This arm rocks a load port's door by 9.6°. Positions are from its pivot, a 12.01 mm cross shaft that turns with it, between bearing cheeks 82 mm apart.

- Drive: a cylinder pulls with up to 633 N on a 10 x 80 mm cross pin, 72 mm down and 4.5 mm forward. A 55 mm long shoe turns on the pin's middle.
- Door: its block, 56 mm wide, turns on a second such pin, 304 mm up and 12 mm forward, to set the door's pitch. It has M5 threads in both sides, 23 mm above and below the pin.
- Door cover: 1.2 mm sheet that starts 253 mm up, its outside 20.5 mm behind the pivot. The arm's top goes inside it, and the backs should be flush.
- Lines: a 9 mm bundle climbs to the door, tied to two mounts 95 and 215 mm up, each with one M3 screw. Two 1.2 mm leads branch off sideways, 36 mm up.

It works in the wafers' air and is wiped with alcohol. 400 a year.

Shoe, door block and hoses all want the middle, so the arm is a channel: two 12 mm side bars, 56.05 mm apart, joined by a 4 mm rear web. At 80 mm overall it clears each cheek by 1 mm. At 56 mm the channel would have no play for the door block, which is just as wide and has to turn in it. The 0.05 mm more gives that play, and the width is held between 56.03 and 56.08 mm, measured after anodising; the block's M5 screws then draw the bars onto it. It is milled from 6061 flat bar and anodised. Each cross hole is reamed through both bars in one pass, so the pins lie parallel to the shaft. The pins are pressed into 9.98 mm holes, and a set screw in each bar holds the shaft.

If the door jams, the drive puts 633 x 72 = 45.6 N m into the bars. They are 41.5 mm deep. At the pivot, where shaft and set screws weaken them most, that is 45,600/4,240 = 11 MPa.

From 252.5 mm up the back steps in by 3.5 mm, which makes room for the cover's sheet. The holes for the block's M5 screws are 5.5 mm, so the door's pitch can be set by about 0.6° each way. A 12 mm hole in each bar lets the leads out.

The part in FreeCAD (millimetres):

```python
"""Door arm. Two side bars and a rear web; hoses and cable run up the channel between them."""

import FreeCAD as App
import Part
from FreeCAD import Vector

X, Y = Vector(1, 0, 0), Vector(0, 1, 0)
CLEARANCE = {2: 2.4, 2.5: 2.9, 3: 3.4, 4: 4.5, 5: 5.5, 6: 6.6, 8: 9}
TIGHT = 0.02  # a press fit's hole is reamed or bored so much under size
EASY = 0.03  # a hole that runs or slips on a bought pin or a bearing seat is reamed so much over size


def row(count, pitch, middle=0):
    return [middle + (k - (count - 1) / 2) * pitch for k in range(count)]


FLOOR_GAP = 17  # under the posts once the port hangs on its tool
LOAD_HEIGHT = 900 - FLOOR_GAP  # SEMI E15.1: the load plane is 900 over the floor
DOOR_Z = LOAD_HEIGHT + 166.5  # SEMI E62: middle of the pod door
DOOR_X = 17
DOOR = Vector(DOOR_X, 0, DOOR_Z)
DOOR_T = 22
DOOR_FLOOR = 14
HOOD_LINE = [(-DOOR_T, 166.5), (-32, 166.5), (-65.5, -56.5), (-65.5, -149.5), (-DOOR_T, -149.5)]  # outside of the door cover
DOOR_BLOCK = Vector(-DOOR_FLOOR, 0, -98.5)
DOOR_PIN_X = -19
ARM_PIN_D = 10
PIVOT_X, PIVOT_Z = -28, 647
PIVOT = Vector(PIVOT_X, 0, PIVOT_Z)
ARM_X = (-20.5, 21)
ARM_Z = (-84, 336)
ARM_CHAMFER = 26
ARM_HALF, ARM_BAR, ARM_WEB = 40, 12, 4
BLOCK_PLAY = 0.05  # lets the door block turn in the channel, which measures 56.03 to 56.08 after anodising
ARM_SCREWS = [(DOOR_PIN_X, z) for z in row(2, 46)]
SET_SCREWS = [Vector(ARM_X[0], y, 0) for y in row(2, 2 * ARM_HALF - ARM_BAR)]
TAIL_PIN = (4.5, -72)
PIVOT_BEARING = (12, 17.1, 28, 8)  # 6001
LEAD_WAY, LEAD_WAY_Z = 12, 36  # the leads leave the door arm through its side bars
TIES = [Vector(ARM_X[0] + ARM_WEB, 0, z) for z in (95, 215)]


def cross_hole(d, x, z):
    """A hole along y through both side bars."""
    return Part.makeCylinder(d / 2, 2 * ARM_HALF, Vector(x, -ARM_HALF, z), Y)


def window(z0, z1, radius):
    """An opening in the web, as wide as the channel, with rounded corners."""
    box = Part.makeBox(web_t, channel, z1 - z0, Vector(rear, -channel / 2, z0))
    return box.makeFillet(radius, [e for e in box.Edges if abs(e.Length - web_t) < 1e-6])


(rear, front), (foot, top) = ARM_X, ARM_Z
step_z, step, web_t, web_foot = DOOR_Z + HOOD_LINE[-1][1] - PIVOT_Z - 0.5, 3.5, ARM_WEB, 26
door_block = DOOR + DOOR_BLOCK - PIVOT
channel = 2 * (ARM_HALF - ARM_BAR) + BLOCK_PLAY

outline = [(rear + ARM_CHAMFER, foot), (front, foot), (front, top), (rear + step, top),
           (rear + step, step_z), (rear, step_z), (rear, foot + ARM_CHAMFER)]
profile = Part.makePolygon([Vector(x, -ARM_HALF, z) for x, z in outline + outline[:1]])
arm = Part.Face(profile).extrude(Vector(0, 2 * ARM_HALF, 0))

arm = arm.cut(Part.makeBox(front - rear - web_t, channel, top - foot, Vector(rear + web_t, -channel / 2, foot)))
arm = arm.cut(window(2 * foot, web_foot, 8.5))
arm = arm.cut(window(step_z - 2, 2 * top, 8.5))

holes = [
    cross_hole(PIVOT_BEARING[0] + EASY, 0, 0),
    cross_hole(ARM_PIN_D - TIGHT, *TAIL_PIN),
    cross_hole(ARM_PIN_D - TIGHT, door_block.x + DOOR_PIN_X, door_block.z),
    cross_hole(LEAD_WAY, 0, LEAD_WAY_Z),
]
holes += [cross_hole(CLEARANCE[5], door_block.x + x, door_block.z + z) for x, z in ARM_SCREWS]
holes += [Part.makeCylinder(5 / 2, -rear, p, X) for p in SET_SCREWS]  # M5
holes += [Part.makeCylinder(3 / 2, web_t, p, -X) for p in TIES]  # M3, for the tie mounts
for hole in holes:
    arm = arm.cut(hole)

result = arm.removeSplitter()
Part.show(result)
```
